At each end of a servo motor's magnet rotor a ring closes off the magnets and offers metal to remove when the rotor is balanced for 6000 rpm. It is pressed on an 18.04 mm steel shaft and lies against a sheet-steel core, whose end has pegs 0.25 mm high out to a radius of 11.3 mm, and against ten magnets of alternating polarity between radii of 12.8 and 15.5; the front ring has exactly 3 mm between core and shaft collar. Fixed insulation begins at a radius of 16.4 mm, the rotor may reach 130 °C, and 40,000 rings are needed a year.

Steel would bridge the ends of the magnets and short part of their flux, so the ring is aluminium 6061-T6, turned from tube. It is 3 mm thick to fill its gap and 30 mm across, which covers most of the magnets' ends and keeps 1.4 mm from the insulation.

The 18 mm bore is 0.04 tight on the shaft. At 130 °C aluminium gives back 11e-6 × 18 × 110 = 0.022 mm, so nearly half the grip remains. A recess 23 mm across and 0.4 deep clears the core's pegs, and the ring bears flat outside them.

Ten holes of 2 mm, 1.5 deep on a 25 mm circle, mark where to drill. Opening one to 3 mm removes 16 mg at 12.5 mm from the axis, a correction of 0.2 g·mm.

CAD program (build123d, mm):

```python
"""Balance ring."""

from build123d import *

seam_chamfer = 0.3
ring_bore, ring_d, ring_t, ring_recess_d, ring_recess = 18, 30, 3, 23, 0.4  # the recess clears the last sheet's pegs
balance_holes, balance_hole, balance_depth, balance_circle = 10, 2, 1.5, 25  # opened up to balance the rotor


def half_section(*points):
    """A sketch of (radius, height) points, to be revolved about z."""
    with BuildSketch(Plane.XZ) as section:
        Polygon(*points, align=None)
    return section.sketch


def band(bore, outside, start, end):
    """The half section of a plain ring."""
    return half_section((bore / 2, start), (outside / 2, start), (outside / 2, end), (bore / 2, end))


with BuildPart() as ring:
    revolve(band(ring_bore, ring_d, 0, ring_t), Axis.Z)
    revolve(band(0, ring_recess_d, 0, ring_recess), Axis.Z, mode=Mode.SUBTRACT)
    rims = ring.edges().filter_by(GeomType.CIRCLE).group_by(SortBy.RADIUS)
    chamfer([*rims[0], rims[-1].sort_by(Axis.Z)[0]], seam_chamfer)
    with Locations((0, 0, ring_t)), PolarLocations(balance_circle / 2, balance_holes):
        Hole(balance_hole / 2, balance_depth)

result = ring.part
```
